- Limits how far an outlet reed valve opens in a compressor's cylinder head.
- Datum: the axis of the reed's screw, on the reed's upper face; x runs along the reed.
- Reed: spring steel, 0.3 mm thick, with a stem 8 mm wide. Its 13 mm wide paddle covers a 9 mm port centred at x = 26 mm.
- Screw: M3 x 6 with a 5.6 mm pan head. It clamps this piece and the reed to a 6 mm aluminium plate.
- Reed and screw lie in a slot 8.2 mm wide and 0.8 mm deep, which widens to 15 mm round the paddle.
- The chamber's walls are about 8 mm behind the screw and 34 mm ahead of it.
- The reed strikes 23 times a second in air at up to 150 °C, with some moisture.
- 80,000 a year.

The stop must let the port breathe without letting the reed bend further than it needs. With a 2.1 mm lift at the port's centre, the opening round its edge is π x 9 x 2.1 = 59 mm², close to the port's own 64 mm².

The keeper lies flat to x = 6 mm, enough to seat the screw's head, and then rises at 6°: 20 x tan 6° = 2.1 mm at the port. The reed bends in a curve, so the straight slope stops it near its end and leaves the stem free. The slope ends at x = 30 mm, 4 mm past the port's centre and clear of the chamber's wall.

The strip is 304 stainless, 1.2 mm thick, which withstands hot damp air. At 8 mm wide, its foot sits 0.5 mm deep in the slot above the reed, so one screw is enough and it cannot swing. A progressive die pierces, bends and cuts it, and tumbling takes off the burrs that would nick the reed.

CAD program (CadQuery, mm):

```python
"""Reed keeper."""

from math import cos, radians, sin, tan
import cadquery as cq

M3 = (3, 0.5)
CLEAR = {M3: 3.4}
REED_W = 8
KEEPER_T, KEEPER_W, KEEPER_FLAT, KEEPER_L, KEEPER_RISE = 1.2, REED_W, 6, 24, 6
KEEPER = [(-REED_W / 2, KEEPER_T / 2), (KEEPER_FLAT, KEEPER_T / 2),
          (KEEPER_FLAT + KEEPER_L, KEEPER_T / 2 + KEEPER_L * tan(radians(KEEPER_RISE)))]


def folded(line, t, width, rise):
    """A strap along a middle line in XZ; inside bend radii are one thickness."""
    (x0, z0), (x1, z1), (x2, z2) = line
    a = radians(rise)
    radius = 1.5 * t
    inner, outer = radius - t / 2, radius + t / 2
    # centre of the bend, above the strap
    xc, zc = x1 - radius * tan(a / 2), z1 + radius
    dx, dz = t / 2 * sin(a), t / 2 * cos(a)
    return (
        cq.Workplane("XZ")
        .moveTo(x0, z0 - t / 2)
        .lineTo(xc, zc - outer)
        .tangentArcPoint((xc + outer * sin(a), zc - outer * cos(a)), relative=False)
        .lineTo(x2 + dx, z2 - dz)
        .lineTo(x2 - dx, z2 + dz)
        .lineTo(xc + inner * sin(a), zc - inner * cos(a))
        .tangentArcPoint((xc, zc - inner), relative=False)
        .lineTo(x0, z0 + t / 2)
        .close()
        .extrude(width / 2, both=True)
    )


keeper = (
    folded(KEEPER, KEEPER_T, KEEPER_W, KEEPER_RISE)
    .faces("<Z")
    .workplane(origin=(0, 0, 0))
    .hole(CLEAR[M3])
)

result = keeper
```
